A wire harness runs through the middle of a robot joint and twists as the joint turns, by up to 180° each way. At the rear it has to be held still, so that the twist never reaches the plugs on the circuit board. Your part is what it is tied to.

Datum: the joint axis and the rear ends of three M3 standoffs, at radius 44.5 mm, 120° apart, the first on the x axis. Their threads are 7 mm deep. The board lies 12 mm in front of that plane, and its plugs stand up past your part between the standoffs; the nearest are centred 18° from one, at radius 38. A turning cable tube, 20 mm outside, ends 2.5 mm in front of the plane. The harness is 6.5 mm thick and must stay on the axis. The cable tie needs about 10 mm of length behind your part. Only the harness loads it, and in half of the joints also the two thin leads of a push button, tied to the arm on the x axis at radius 31 mm. We need 400 a year, indoors, inside a closed housing.

The load is small and the shape is a spider with a finger at right angles, so it is sintered in PA12 and left unpainted. No mould is needed.

Three arms, 3 mm thick and 5.5 mm wide, run from the standoffs to a ring round the axis. They are narrow because the board's plugs stand between them. The ring has a 20 mm hole for the harness.

A short bar from the ring into the hole carries a tongue, 2.5 × 6.6 mm, that reaches 10 mm backward. Its face lies 3.25 mm from the axis, half the harness's thickness, so a harness tied against it runs exactly down the middle and twists without swinging. A small lip on the tongue's end keeps the tie from slipping off.

The eyes have 3.4 mm holes. An M3 × 8 screw leaves 5 mm in the standoff.

The part in CadQuery (millimetres):

```python
"""Large cable bridge. Three arms and a tongue beside the axis. The harness is tied to the tongue's end, so that it twists in the tube's middle and its plugs lie still.
The rear ends of the standoffs lie at z = -101.6, and backward is -z."""

import math
import cadquery as cq

CLEAR = {2: 2.4, 2.5: 2.9, 3: 3.4, 4: 4.5, 5: 5.5, 6: 6.6, 8: 9}
BOARD_T = 1.6
PILLAR_ANGLES = (0, 120, 240)
RISER, BRIDGE_T, BRIDGE_W, BRIDGE_ARM, TONGUE_T, TIE_SEAT = 12, 3, 6.6, 5.5, 2.5, 10  # cable bridge behind a driver board


class Drive:
    """Sizes of one joint drive. z = 0 lies between motor housing and reducer, and the output looks up."""

    tongue = TIE_SEAT

    def __init__(self, stack, stack_top, overhang, bearing, steady, pillar_r, pillar, bundle):
        self.pillar_r, self.bundle = pillar_r, bundle
        self.stack_z = stack_top - stack
        self.wall_z = self.stack_z - overhang - 2
        self.back_z = self.wall_z - bearing[2] - 1.5
        self.board_z = self.back_z - pillar
        self.bridge_z = self.board_z - BOARD_T - RISER
        self.tongue_end = self.bridge_z - BRIDGE_T - self.tongue
        self.tube_d = steady[0]


LARGE = Drive(stack=30, stack_top=-11.5, overhang=6, bearing=(30, 42, 7), steady=(20, 27, 4),
              pillar_r=44.5, pillar=30, bundle=6.5)


def polar(r, angle):
    return r * math.cos(math.radians(angle)), r * math.sin(math.radians(angle))


def pillar_holes(s):
    return [polar(s.pillar_r, a) for a in PILLAR_ANGLES]


def level(z):
    return cq.Workplane("XY", origin=(0, 0, z))


s = LARGE

root, back = s.bridge_z - BRIDGE_T, s.bundle / 2 + TONGUE_T
arm_start = s.tube_d / 4  # inside the tube's hole, which trims the arms

tongue = (
    level(root)
    .center(back - TONGUE_T / 2, 0)
    .rect(TONGUE_T, BRIDGE_W)
    .extrude(-s.tongue)
    .edges("|Z")
    .fillet(0.8)
)
# keeps the tie on
keeper = cq.Workplane("XY", origin=(back, 0, s.tongue_end)).box(
    TONGUE_T, BRIDGE_W - 2, 2, centered=(True, True, False)
)

bridge = (
    level(s.bridge_z)
    .circle(s.tube_d / 2 + 4)
    .extrude(-BRIDGE_T)
    .polarArray((s.pillar_r + arm_start) / 2, 0, 360, len(PILLAR_ANGLES))
    .rect(s.pillar_r - arm_start, BRIDGE_ARM)
    .extrude(-BRIDGE_T)
    .pushPoints(pillar_holes(s))
    .circle(BRIDGE_W / 2)
    .extrude(-BRIDGE_T)
    .pushPoints([(0, 0)])
    .circle(s.tube_d / 2)
    .cutBlind(-BRIDGE_T)
    .pushPoints([(s.bundle / 2 + s.tube_d / 4, 0)])
    .rect(s.tube_d / 2, BRIDGE_W)
    .extrude(-BRIDGE_T)
    .pushPoints(pillar_holes(s))
    .circle(CLEAR[3] / 2)
    .cutBlind(-BRIDGE_T)
    .union(tongue)
    .union(keeper)
)

result = bridge
```
